Please design the spigot by which a 10 kg stage light hangs from its pipe clamp. Heights are from its foot.

- The clamp has a 28 mm socket to DIN 15560-24 and takes 115 mm of length.
- The socket's locking screw, up to 12 mm across, meets the spigot at 44 mm. If it works slightly loose, the lamp must not slide out.
- A 6 mm safety pin crosses at 106 mm.
- The foot stands on a flat aluminium collar with a 10.5 mm bore. An M10 bolt comes up through it and reaches 17 mm into the spigot.

Besides the weight, expect 80 N sideways, 670 mm below the foot, which makes about 54 Nm there. It is used indoors, and clamped and unclamped for years. We need 3,000 a year.

The socket fixes the outside, so the choices are material, neck and thread. I turn it from free-cutting steel 11SMnPb30 and zinc-plate it: it machines quickly, and steel stands up to the locking screw.

A neck of 22 mm, flat from 37 to 51 mm, receives that screw. Its sloped shoulders catch the screw if it loosens. With the side load the moment there is about 80 N × 721 mm = 58 Nm, and a solid 22 mm section sees 55 MPa.

To keep that section solid, the tapped hole must end below it. The M10 thread is 22 mm deep, more than the bolt's 17, and the drill point stops at 29.5 mm.

The cross hole is 6.5 mm, for easy entry of the pin. A 2 mm chamfer at the top finds the socket, and a 0.5 mm one breaks the foot's edge.

CAD program (OpenSCAD, mm):

```openscad
// Spigot.

$fn = 96;

spigot_d = 28;
spigot_len = 115;

spigot_r = spigot_d / 2;
spigot_pin = spigot_len - 9;
spigot_thread = 22;
spigot_profile = [
    [spigot_r - 0.5, 0],
    [spigot_r, 0.5],
    [spigot_r, 34],
    [11, 37],
    [11, 51],
    [spigot_r, 54],
    [spigot_r, spigot_len - 2],
    [spigot_r - 2, spigot_len],
];

module spigot() {
    rotate_extrude()
        polygon(concat(
            [
                [0, spigot_thread + 7.5],
                [4.25, spigot_thread + 5],
                [4.25, spigot_thread],
                [5, spigot_thread],
                [5, 0],
            ],
            spigot_profile,
            [[0, spigot_len]]
        ));
}

module pin_hole() {
    translate([0, 0, spigot_pin])
        rotate([90, 0, 0])
            cylinder(r = 3.25, h = 40, center = true);
}

difference() {
    spigot();
    pin_hole();
}
```
